- Purpose: keep falling grit off the ball slide that carries a sweeper's litter drawer. One is needed on each side, 600 a year.
- The slide is fixed to a vertical wall of 4 mm S235. It stands 19 mm out from the wall, is 76 mm high and 650 mm long.
- The drawer's flat side begins 19 mm from the wall, rises past the top of the slide, and runs lengthwise through 710 mm. It must never rub.
- The bay is 661 mm long between two cross plates.
- No load but dirt and the odd knock from a bin.

A roof over the slide is all this takes: a flat strip welded to the wall, with the drawer's side closing the rest. I cut it by laser from the same 4 mm S235 as the wall, so the two weld evenly and a dropped bin won't fold it down onto the slide.

The width is 17.5 mm. That leaves 1.5 mm to the moving drawer, room for the play in its slides, while coarse litter stays out. Fine dust still gets through, so this is a shield and no seal.

At 649 mm it spans nearly the whole bay and keeps 6 mm clear of the cross plates. The two free corners are rounded to 6 mm, so that nothing sharp faces the drawer as it runs in.

The model, in OpenSCAD:

```openscad
// Hopper guide.

$fn = 96;

PLATE = 4;
WALL_Y = 303;
MOUTH_X = -335;
TAIL_X = 330;
GUIDE_PLAY = 1.5;
TRAY_W = 568;
TRAY_FROM = MOUTH_X + PLATE;

// It lies over a slide, and keeps the dirt off it.
//
// x runs along the wall, whose face is at y = 303; the drawer's side is at y = 284,
// and the cross plates' faces are at x = -331 and x = 330.
module hopper_guide() {
    y = TRAY_W / 2 + GUIDE_PLAY;
    from = TRAY_FROM + 6;
    to = TAIL_X - 6;
    r = 6;

    linear_extrude(PLATE)
        hull() {
            for (x = [from + r, to - r])
                translate([x, y + r])
                    circle(r);
            translate([from, y + r])
                square([to - from, WALL_Y - y - r]);
        }
}

hopper_guide();
```
